This strip closes the top of a small drone's body from nose to tail and forms the brow over its tilting camera. It is the surface that buyers see first. Positions are x from the centre plane, y rearward and z up, from the point at foot level midway between the rotors.

It lies flush in a channel of the top shell. At z 66.3 the channel's half width is 18.7 mm at y -91, 13.6 at -77, 9.3 at -25 and 7.7 at 44. Tapping screws of 1.7 mm come up through the channel's floor at (0, -35, 66.3) and (0, 20, 70.1), and through the bottom shell at (±9.8, -70.6, 53.5). The camera, 18 mm across, turns on 3 mm stubs along x at y -78.7, z 53.5, and must see out level. A video board lies under an opening in the channel's floor, from y -66 to -38, and gives off about 1 W. The yearly need is 100,000.

Looks and volume point to ABS, injection moulded in a cavity with a fine spark-eroded texture. A polish would show the shallow sinks over the bosses and cheeks, which are thicker than the skin where they meet it. The band is a 1 mm skin that continues the curve of the back. Its edges leave 0.1 mm to the channel and lean outward by 1° going up, so it drops in without rubbing.

All four screws enter bosses on the inside, and none shows from above. The nose needs its own pair: 53 mm of band would otherwise stand free ahead of the screw at y -35. For the screws alone, the pilot holes of this pair could end at z 59.5, but from there to the skin, 5.5 mm higher, each boss would be a solid post 4 mm thick. That would sink the brow visibly even under a texture, so the holes run on to z 64.8. Being 11.3 mm deep, they taper from 1.35 mm at the mouth to 1.15 at the end, so that they come off their core pins.

A round notch of 9.4 mm radius opens the view for the camera. Beside it, 1 mm cheeks come down to z 53.5 at x ±9.6, leaving 0.6 mm to the housing. Half-round cuts of 3.4 mm let the stubs through.

Five louvres of 16.5 x 1.7 mm, 4.3 mm apart, lie over the video board. Together they open about 137 mm² for its warm air.

CAD program (build123d, mm):

```python
"""Top band."""

import math
from functools import cache
from build123d import *

ROTOR_PITCH = 190
FRONT_SWEEP, REAR_SWEEP = -22, 46    # the right arms' headings from +x
SEAM = 53.5                          # where all upper and lower halves meet
WALL = 1.0
DRAFT = 1.0
PLAY = 0.1
ARM_HIGH = 57.6
ROOT_TIP, ROOT_HALF = -43, 9.8       # along and across its arm
SIDE_TOP, SIDE_LOW, BROW_R = 77, 42.5, 4
NOSE_RUN = [((0, -88.4), (0, -82), (0, -78)), ((17, -87.6), (16, -81), (16, -78.5)), ((33, -86.4), (31, -79.5), (32, -80.5))]
FLANK_RUN = [((44, -63.2), (41, -68.4), (42.6, -66.4)), ((31, -55), (26, -60), (27.5, -58.5)), ((25.6, -42), (19.4, -45), (20.8, -44)),
             ((23.6, -22), (17.2, -13), (18, -22))]
WAIST = ((22.6, -3), (16.4, 20), (17.6, 1))
HAUNCH_RUN = [((34, 15.5), (25, 30), (29, 19)), ((51, 36), (43.4, 41.6), (48.4, 38.4))]
TAIL_RUN = [((45, 59.4), (47.5, 54.2), (46.8, 57)), ((30, 53), (31, 46), (31, 49.4)), ((15, 51), (15, 43), (15, 46.6)), ((0, 50.6), (0, 42), (0, 46))]
CROWN_X = (0, 9, 18, 28, 40, 56, 76)
CROWN_ROWS = {-90: (54.6, 54.6, 54.4, 54.4, 54.6, 56.4, 56), -86: (59.4, 59.2, 58.2, 57.4, 57.8, 59, 58.6), -82: (62.3, 62, 61, 59.9, 59.7, 60.1, 59.4),
              -76: (64.9, 64.6, 63.4, 61.9, 60.8, 60.4, 59.5), -66: (67.7, 67.2, 65.1, 62.6, 61, 60.2, 59.5), -54: (69.8, 69.1, 65.9, 62, 60.2, 59.5, 59),
              -40: (71.9, 71.2, 67, 62, 60, 59.5, 59), -22: (74, 73.2, 68.4, 62.6, 60, 59.5, 59), -4: (75.2, 74.4, 69.4, 63.4, 60.4, 59.5, 59),
              14: (75.7, 75, 70.6, 64.6, 61.4, 60, 59.5), 28: (75.6, 75.1, 72, 65.8, 62.2, 60.5, 59.8), 38: (74, 73.6, 71.2, 65.8, 62.5, 60.8, 60),
              48: (68, 67.8, 66.6, 63.9, 62.1, 60.9, 60.2), 60: (62, 62, 62, 61.6, 61.2, 60.8, 60.2), 74: (60, 60, 60, 60, 60.2, 60.4, 60)}
BAND_EDGE = [(18.6, -91), (13.5, -77), (10.8, -60), (9.2, -25), (8.2, 10), (7.6, 44)]
CHANNEL = [(-68, 64), (-50, 66.3), (-30, 66.3), (-12, 70.1), (28, 70.1), (47, 64.6)]    # (y, z) of the floor under the band
BAND_SCREWS = [(-35, 66.3), (20, 70.1)]
CHEEK_SCREWS = [(s * 9.8, -70.6) for s in (1, -1)]    # they draw the band's nose down on the bottom shell
LOUVRE_Y, LOUVRE_PITCH, LOUVRES, LOUVRE_L, LOUVRE_W = -60.5, 4.3, 5, 16.5, 1.7
PILOT_D = 1.35
CHEEK_PILOT_TOP = 64.8               # close under the skin, or solid bosses would sink the brow
BOSS_D = 3.6
CAMERA_Y = -78.7
CAMERA_R = 9
NOTCH_HALF = CAMERA_R + 0.4
STUB_D = 3


def tan(degrees):
    return math.tan(math.radians(degrees))


ARM_PLACES = [Pos(sx * ROTOR_PITCH / 2, sy * ROTOR_PITCH / 2) * Rot(0, 0, heading)
              for sx, sy, heading in ((1, -1, FRONT_SWEEP), (1, 1, REAR_SWEEP), (-1, 1, 180 - REAR_SWEEP), (-1, -1, 180 - FRONT_SWEEP))]


def spot(place, x, y, z=0.0):
    """A point of a placed piece, in the product's frame."""
    return tuple((place * Pos(x, y, z)).position)


def prism(corners, way):
    return Solid.extrude(Face(Wire.make_polygon(corners)), way)


def rod(x, y, z0, z1, d):
    return Solid.make_cylinder(d / 2, abs(z1 - z0), Plane((x, y, min(z0, z1))))


def cross_rod(x0, x1, y, z, d):
    return Solid.make_cylinder(d / 2, abs(x1 - x0), Plane((min(x0, x1), y, z), z_dir=(1, 0, 0)))


def peg(x, y, root, tip, d, draft=DRAFT):
    """A drafted boss, or the pin that cores a hole: d across at its tip."""
    return Solid.make_cone(d / 2 + abs(tip - root) * tan(draft), d / 2, abs(tip - root), Plane((x, y, root), z_dir=(0, 0, tip - root)))


def pad(x0, x1, y0, y1, root, tip, draft=0.6):
    """A drafted rib or block, with these sizes at its tip."""
    grow, up = abs(tip - root) * tan(draft), 1 if tip > root else -1
    w, l = abs(x1 - x0), abs(y1 - y0)
    corner = (min(x0, x1) - grow, max(y0, y1) + grow if up > 0 else min(y0, y1) - grow, root)
    return Solid.make_wedge(w + 2 * grow, abs(tip - root), l + 2 * grow, grow, grow, grow + w, grow + l, Plane(corner, x_dir=(1, 0, 0), z_dir=(0, -up, 0)))


def curve(points):
    """A spline that lofts evenly to others of as many points."""
    return Edge.make_spline([Vector(p) for p in points], parameters=list(range(len(points)))) if len(points) > 2 else Edge.make_line(*points)


def one(shape):
    """The largest solid of a boolean's result."""
    return max(shape.solids(), key=lambda s: s.volume)


def root_corner(arm, side):
    """A corner of a root's tip at the seam, at SIDE_TOP and at SIDE_LOW."""
    return tuple(spot(ARM_PLACES[arm], ROOT_TIP - back, side * (ROOT_HALF - narrow))[:2] for back, narrow in ((0, 0), (3, 4.6), (0.6, 2)))


def outline_runs():
    """The body's outline, anticlockwise, as runs from corner to corner."""
    other = lambda run: [tuple((-x, y) for x, y in station) for station in reversed(run)]
    a, b, c, d = root_corner(0, -1), root_corner(0, 1), root_corner(1, -1), root_corner(1, 1)
    nose, tail = [*NOSE_RUN, a], [d, *TAIL_RUN]
    right = [[a, b], [b, *FLANK_RUN, WAIST], [WAIST, *HAUNCH_RUN, c], [c, d]]
    return [other(nose)[:-1] + nose, *right, tail + other(tail)[1:], *(other(run) for run in reversed(right))]


def outline(z, wall):
    """The body's side at height z, less a wall."""
    def at(station, height):
        seam, top, low = (Vector(*p) for p in station)
        t = (SEAM - height) / (SEAM - SIDE_LOW)
        return seam + (top - seam) * ((height - SEAM) / (SIDE_TOP - SEAM)) if z > SEAM else seam + (low - seam) * (0.5 * t + 0.5 * t ** 3)

    runs = []
    for run in outline_runs():
        points, inward = [at(s, z) for s in run], []
        line = curve(points)
        for k, station in enumerate(run):
            along = line.tangent_at(k / (len(run) - 1) if k in (0, len(run) - 1) else points[k])
            normal = Vector(-along.Y, along.X)
            inward.append((normal, wall * math.hypot(1, (at(station, z + 0.5) - at(station, z - 0.5)).dot(normal))))
        runs.append((points, inward))
    corners = []
    for (_, before), (points, after) in zip(runs[-1:] + runs, runs):
        (m, p), (n, q) = before[-1], after[0]
        corners.append(points[0] + Vector(p * n.Y - q * m.Y, q * m.X - p * n.X) / (m.X * n.Y - m.Y * n.X))
    return [[corners[k], *(p + n * w for p, (n, w) in zip(points[1:-1], inward[1:-1])), corners[(k + 1) % len(runs)]] for k, (points, inward) in enumerate(runs)]


def outline_wire(z, wall, drawn_at=None):
    return Wire([curve([(p.X, p.Y, drawn_at or z) for p in run]) for run in outline(z, wall)])


def smooth(xs, values, x):
    """The value at x on a smooth curve through a table."""
    k = max(0, min(sum(v <= x for v in xs) - 1, len(xs) - 2))

    def slope(i):
        if i in (0, len(xs) - 1):
            return (values[k + 1] - values[k]) / (xs[k + 1] - xs[k])
        p, q = xs[i] - xs[i - 1], xs[i + 1] - xs[i]
        return ((values[i] - values[i - 1]) * q / p + (values[i + 1] - values[i]) * p / q) / (p + q)

    h = xs[k + 1] - xs[k]
    t = (x - xs[k]) / h
    return (1 - t) ** 2 * ((1 + 2 * t) * values[k] + t * h * slope(k)) + t * t * ((3 - 2 * t) * values[k + 1] + (t - 1) * h * slope(k + 1))


def crown_z(x, y):
    across = [-v for v in CROWN_X[:0:-1]] + list(CROWN_X)
    return smooth(list(CROWN_ROWS), [smooth(across, row[:0:-1] + row, x) for row in CROWN_ROWS.values()], y)


@cache
def crown(wall):
    """All that lies under the body's back, less a wall."""
    def point(x, y):
        normal = Vector(crown_z(x - 0.5, y) - crown_z(x + 0.5, y), crown_z(x, y - 0.5) - crown_z(x, y + 0.5), 1).normalized()
        return Vector(x, y, crown_z(x, y)) - normal * wall

    fore, aft = min(CROWN_ROWS), max(CROWN_ROWS)
    grid = [[point(CROWN_X[-1] * i / 12, fore + (aft - fore) * (j / 30) ** 1.25) for i in range(-12, 13)] for j in range(31)]
    return Solid.extrude(Face.make_surface_from_array_of_points(grid, tol=0.02, min_deg=3, max_deg=3), (0, 0, -30))


@cache
def top_skin(wall):
    """The top shell's outside (wall 0) or a room within it, which runs past the seam."""
    sides = Solid.make_loft([outline_wire(SEAM + 1e-6, wall, SEAM - wall / 2), outline_wire(SIDE_TOP, wall)], ruled=True)
    back = ROOT_TIP - 1.4 * wall
    bevels = [place * prism([(back + 1, -15, ARM_HIGH - 0.2), (back + 1, -15, 68), (back - 6, -15, 68), (back - 6, -15, ARM_HIGH + 5)], (0, 30, 0)) for place in ARM_PLACES]
    shell = one(sides & crown(wall))
    brow = [edge for edge in shell.edges() if edge.center().Y < CAMERA_Y and edge.center().Z > SEAM + 1 and edge.length > 20]
    return one(shell.fillet(BROW_R - wall, brow).cut(*bevels))


def band_plan(grow):
    """The top band's outline as a drafted, upright prism."""
    def plan(z):
        out = grow + (z - CHANNEL[1][1]) * tan(DRAFT)
        edge = [(x + out, y) for x, y in BAND_EDGE[:-1]] + [(BAND_EDGE[-1][0] + out, BAND_EDGE[-1][1] + out)]
        sides = [Edge.make_spline([Vector(s * x, y, z) for x, y in edge], parameters=[y for _, y in BAND_EDGE]) for s in (1, -1)]
        return Wire([*sides, *(Edge.make_line(sides[0] @ t, sides[1] @ t) for t in (0, 1))])

    return Solid.make_loft([plan(SEAM - 3), plan(SIDE_TOP + 1)], ruled=True)


def cheeks(root):
    """Half of the wall on each side of the camera."""
    return [pad(s * (NOTCH_HALF + 0.2), s * (NOTCH_HALF + 0.2 + WALL), -95, CHEEK_SCREWS[0][1] - 1.2, root, SEAM) - cross_rod(0, s * 20, CAMERA_Y, SEAM, STUB_D + 4 * PLAY) for s in (1, -1)]


def band_windows():
    """The camera's notch and the louvres."""
    with BuildPart() as windows:
        with BuildSketch(Plane.XY.offset(SEAM - 2)):
            with Locations((0, CAMERA_Y - 9.6)):
                Circle(NOTCH_HALF)
            with Locations(*[(0, LOUVRE_Y + k * LOUVRE_PITCH) for k in range(LOUVRES)]):
                SlotOverall(LOUVRE_L, LOUVRE_W)
        extrude(amount=SIDE_TOP - SEAM + 2)
    return windows.part


with BuildPart() as room:
    add(top_skin(WALL))
    add([peg(0, y, SIDE_TOP, z, BOSS_D) - rod(0, y, z, z + 4.6, PILOT_D) for y, z in BAND_SCREWS] + cheeks(66), mode=Mode.SUBTRACT)
    add([peg(x, y, 68, SEAM, BOSS_D) - peg(x, y, SEAM, CHEEK_PILOT_TOP, PILOT_D - 0.2, 0.5) for x, y in CHEEK_SCREWS], mode=Mode.SUBTRACT)
with BuildPart() as band:
    add(top_skin(0))
    add(band_plan(0), mode=Mode.INTERSECT)
    add(room.part, mode=Mode.SUBTRACT)
    add(band_windows(), mode=Mode.SUBTRACT)

result = band.part
```
